We need 20,000 magnet bodies a year for a spring-applied motor brake. The body must pull a steel armature across 0.10 to 0.19 mm with about 100 N, against three springs that press with 65 N. The datum is the pole plane, with angles from the wires' exit. The body stands on a housing wall 15 mm behind that plane, in a 49.1 mm register, round a 10 mm shaft. On a 42.5 mm circle, each repeated three times, are M2.5 plate screws at 20° that reach in 3.75 mm, springs 4 mm across at 60° with a fitted length of 10.15 mm from the armature, and M3 fixing screws at 100°. The coil former spans radii 10.5 to 17.8 mm, is 10.5 mm long, and has a lug 3.6 mm wide out to 21.2 mm. The two wires must stay protected while the brake slides into its housing.

The body is the magnet's iron, so I press and sinter it from soft magnetic powder, which forms the coil's room, the slot and the fixing holes at once. Then the pockets are drilled, the screw holes tapped, and both poles ground in one plane, since any step between them adds to the air gap.

The coil's room runs from 10.4 to 18 mm radius and is 11 mm deep. With a 12 mm bore the inner pole has 227 mm²; at 1 T it alone pulls about 90 N, and the outer pole adds the rest. The 4 mm back offers 2π x 10.4 x 4 = 261 mm² to that flux, so it doesn't choke it.

The outside is 49 mm. Spring pockets 4.2 mm wide and 10 mm deep leave 1.15 mm of wall on either side. A 4 mm slot takes the lug and wires outward, and a groove 3 mm deep along the body's whole length shelters the wires on the way in.

The part in FreeCAD (millimetres):

```python
"""Brake body."""

import FreeCAD as App
import Part
from FreeCAD import Vector
from math import cos, radians, sin

COVER_SCREW_L = 12
LEAD_IN = 0.4
BRAKE_D = 49
BRAKE_BORE = 12
BRAKE_L = 15
BRAKE_AT = 46
COIL_ROOM_IN, COIL_ROOM_OUT, COIL_ROOM_DEPTH, WIRE_SLOT, WIRE_GROOVE = 10.4, 18, 11, 4, 3
BRAKE_CIRCLE, SPACER_TURN, SPRING_TURN, MOUNT_TURN = 42.5, 20, 60, 100
BRAKE_GAP = 0.15
ARMATURE_T = 2.8
DISC_T = 3.5
BRAKE_PLATE_T = 1.8
ARMATURE_AT = BRAKE_AT - BRAKE_GAP - ARMATURE_T
DISC_AT = ARMATURE_AT - DISC_T
SPACER_L = BRAKE_AT - DISC_AT
MOUNT_HOLE = 3.4
SPRING_POCKET = 4.2
SPRING_DEPTH = 10


def polar(radius, angle):
    return radius * cos(radians(angle)), radius * sin(radians(angle))


def thirds(circle, turn):
    return [polar(circle / 2, turn + 120 * k) for k in range(3)]


def section(corners):
    """A half section through (radius, z) corners, to be revolved about Z."""
    points = [Vector(radius, 0, z) for radius, z in corners]
    return Part.Face(Part.makePolygon(points + points[:1]))


def cylinders(spots, diameter, length, z=0):
    return [Part.makeCylinder(diameter / 2, length, Vector(x, y, z)) for x, y in spots]


PLATE_THREAD = COVER_SCREW_L - BRAKE_PLATE_T - SPACER_L + 0.7


def coil_room():
    """The ring-shaped room for the coil, and the slot for its two wires."""
    base, height = Vector(0, 0, -COIL_ROOM_DEPTH), 2 * COIL_ROOM_DEPTH
    room = Part.makeCylinder(COIL_ROOM_OUT, height, base)
    slot = Part.makeBox(BRAKE_D, WIRE_SLOT, height, base - Vector(0, WIRE_SLOT / 2, 0))
    return room.fuse(slot).cut(Part.makeCylinder(COIL_ROOM_IN, height, base))


def wire_groove():
    """Runs the whole length of the rim: the wires lie in it while the brake slides into its housing."""
    return Part.makeBox(2 * WIRE_GROOVE, WIRE_SLOT, BRAKE_L, Vector(BRAKE_D / 2 - WIRE_GROOVE, -WIRE_SLOT / 2, 0))


def brake_blank(stock=0):
    """The magnet body as it is pressed and sintered, pole faces on z = 0."""
    r, edge = BRAKE_D / 2, BRAKE_L - LEAD_IN
    blank = section([(BRAKE_BORE / 2, -stock), (r, -stock), (r, edge), (r - 0.2, edge), (r - 0.8, BRAKE_L), (BRAKE_BORE / 2, BRAKE_L)])
    blank = blank.revolve(Vector(0, 0, 0), Vector(0, 0, 1), 360)
    blank = blank.cut(coil_room())
    blank = blank.cut(wire_groove())
    return blank.cut(cylinders(thirds(BRAKE_CIRCLE, MOUNT_TURN), MOUNT_HOLE, 3 * BRAKE_L, -BRAKE_L))


body = brake_blank()
body = body.cut(cylinders(thirds(BRAKE_CIRCLE, SPRING_TURN), SPRING_POCKET, SPRING_DEPTH))
body = body.cut(cylinders(thirds(BRAKE_CIRCLE, SPACER_TURN), 2.5, PLATE_THREAD))

result = body.removeSplitter()
Part.show(result)
```
